Cartons of 15 kg travel along a belt beside a guide rail. Please design the rail itself, the part that the card touches.

Measure from the upstream end of the belt's side beams. The rail must guide from there to at least 3800 mm; beyond 3900 mm cartons are swung round and need the space. It is held by four round stems, 12 mm in diameter, welded to its back at 104, 1344, 2584 and 3824 mm. The stems can be shifted to suit the carton's width.

The rail runs 50 mm above the belt, with 4 mm of play to the cartons. One that drifts sideways leans on it with about 60 N, anywhere along its length. Paint or rust must not mark the card. The hall is dry. Thirty a year.

Cartons rub along this rail all day, which would wear paint off and mark them, so it is bare stainless 304. Along its length, a round rod has no edge to catch a carton's flap.

The stems leave spans of 1240 mm. With 60 N in the middle, a 16 mm rod on plain supports would bend 3.8 mm, and less in practice because it runs on over the stems. That is no more than the play the cartons already have. A 12 mm rod would bend about 12 mm. The stress in the 16 mm rod is 46 MPa.

It is one piece, sawn to 3962 mm. Its straight part, 3880 mm long, covers the required length and stops 20 mm before the turning zone. There are no joints for a carton to meet, and no holes, since the stems are welded on.

A straight rod would face the oncoming cartons with its sawn end, and one that arrives more than 4 mm off its line would run into it. So the last 82 mm upstream are bent away from the cartons, by 15 degrees at a radius of 40 mm. The end stands 20 mm further from them, and leads in a carton that is up to 24 mm off its line. The straight part still guides from the end of the side beams, and the bent part has room above the belt, which runs on about 100 mm past them. With 60 N on its tip, 183 mm from the nearest stem, the rod bends about 1.5 mm there, at 27 MPa. The sawn edges are rounded to 2 mm.

The model, in CadQuery:

```python
"""Infeed front rod.

It lies along z, which starts at its downstream end and runs upstream; the upstream end of the belt's side beams is at z = 3880.
The cartons pass on its +x side, and beyond the beams it is bent away from them.
"""

import cadquery as cq

FEED_TO = 6100
FEED_RAIL_D = 16
FEED_RAIL_FROM = {-1: 2220, 1: 950}  # the front rod ends before the turner, where a carton's tail swings out
LEAD_IN_R, LEAD_IN_BEND, LEAD_IN_L = 40, 15, 71.5  # a bend and a straight end, together 82 of rod; the end stands 20 further from the cartons
RIM_R = 2  # on the sawn edges

side = -1
straight = FEED_TO - FEED_RAIL_FROM[side]

rod = (
    cq.Workplane("XY")
    .circle(FEED_RAIL_D / 2)
    .extrude(straight)
)
bend = (
    cq.Workplane("XY", origin=(0, 0, straight))
    .circle(FEED_RAIL_D / 2)
    .revolve(LEAD_IN_BEND, (-LEAD_IN_R, 0, 0), (-LEAD_IN_R, -1, 0))
)
rod = (
    rod.union(bend)
    .faces(">Z")
    .workplane(centerOption="CenterOfMass")
    .circle(FEED_RAIL_D / 2)
    .extrude(LEAD_IN_L)
)
rod = rod.faces("<Z or >Z").edges().fillet(RIM_R)

result = rod
```
